Fixed blade rings in a turbomolecular pump are stacked with spacers between them, and this one sets a distance of 21 mm round a rotor row whose blades, 283 mm across, turn between 9.5 and 18.5 mm. Heights start at the underside of the blade ring below, which is 0.6 mm thick, 295.5 across, and lies on a spigot 296 across and 2 high with a 305 mm shoulder at its foot; on top, the next blade ring rests at 21 and the next spacer comes down over it with a 296.2 bore, to 1.7 mm below that level. A clamping force of 3 kN must pass through the blade rings' rims, and the space out to the casing's 316 mm bore must empty during pump-down. Chlorine, fluorine and hydrogen bromide are present; two a pump make 1,000 a year.

The stack has to centre itself and still clamp every blade ring, so the spacer nests: a skirt of 296.2 mm bore slips over the spigot below, and a 296 mm spigot on top, 2 mm high, receives the next one. The skirt ends 0.3 mm above the shoulder. If it touched, the blade ring would lie loose; as it is, the whole 3 kN goes through the rim, at 3,000 / π(148² − 143²) = 0.7 MPa on the spigot.

That low stress allows aluminium 6061. The ring is turned from tube, which keeps steps and faces true, and nickel plated against the gases.

The bore is 286 mm and leaves 1.5 mm round the blade tips. The outside is 305 mm, 5.5 mm clear of the casing. A 3 mm hole through the wall, 11.5 mm up, lets the gas in that outer space escape.

The model, in build123d:

```python
"""Middle spacer."""

from collections import namedtuple
from build123d import *

WIDE_SLIP = 0.1
THROAT_R = 143
BORE_R = 153
Stage = namedtuple("Stage", "stator row gap hub_r blades leans thicknesses vanes lean")
MIDDLE = Stage(7, 9, 2.5, 75, 40, (36, 22), (1.4, 0.7), 40, 22)
TOP = Stage(13, 24, 2.5, 45, 16, (48, 35), (1.8, 0.8), 24, 35)
TIP_R = 141.5
STATOR_R = 148
STATOR_T = 0.6
NEST, SPACER_R, TOP_SPACER_H, VENT_D = 2, 152.5, 11, 3


def stage_height(stage):
    return stage.stator + stage.row + 2 * stage.gap


def radial(a, r, z):
    """A place whose z points away from the axis and whose y points up."""
    return Rot(0, 0, a) * Pos(0, -r, z) * Rot(90, 0, 0)


def section(outside, inside=None):
    """The half section of a turned piece, solid if it has no inside profile."""
    points = outside + (inside or [(0, outside[0][1]), (0, outside[-1][1])])[::-1]
    with BuildSketch() as sketch:
        with BuildLine():
            Polyline([p[:2] for p in points], close=True)
        make_face()
        for r, z, radius in [p for p in points if len(p) == 3]:
            fillet(sketch.vertices().sort_by_distance((r, z, 0))[0], radius)
    return Plane.XZ * sketch.sketch.face()


def straight(r, z0, z1):
    return [(r, z0), (r, z1)]


def spacer_profiles(stage):
    """The skirt holds a stator and nests on the spigot below; it stops short, so that the rims are clamped."""
    foot, high = 0.3 - NEST, stage_height(stage)
    if stage is TOP:
        outside = straight(BORE_R - WIDE_SLIP, foot, TOP_SPACER_H)
    else:
        outside = straight(SPACER_R, foot, high - NEST) + straight(STATOR_R, high - NEST, high)
    return outside, straight(STATOR_R + WIDE_SLIP, foot, STATOR_T) + straight(THROAT_R, STATOR_T, outside[-1][1])


VENT = radial(0, SPACER_R, MIDDLE.stator + MIDDLE.row / 2)
stage = MIDDLE

with BuildPart() as spacer:
    revolve(section(*spacer_profiles(stage)), Axis.Z)
    if stage is MIDDLE:
        with Locations(VENT):  # frees the gas behind the stack
            Hole(VENT_D / 2, SPACER_R - TIP_R)

result = spacer.part
```
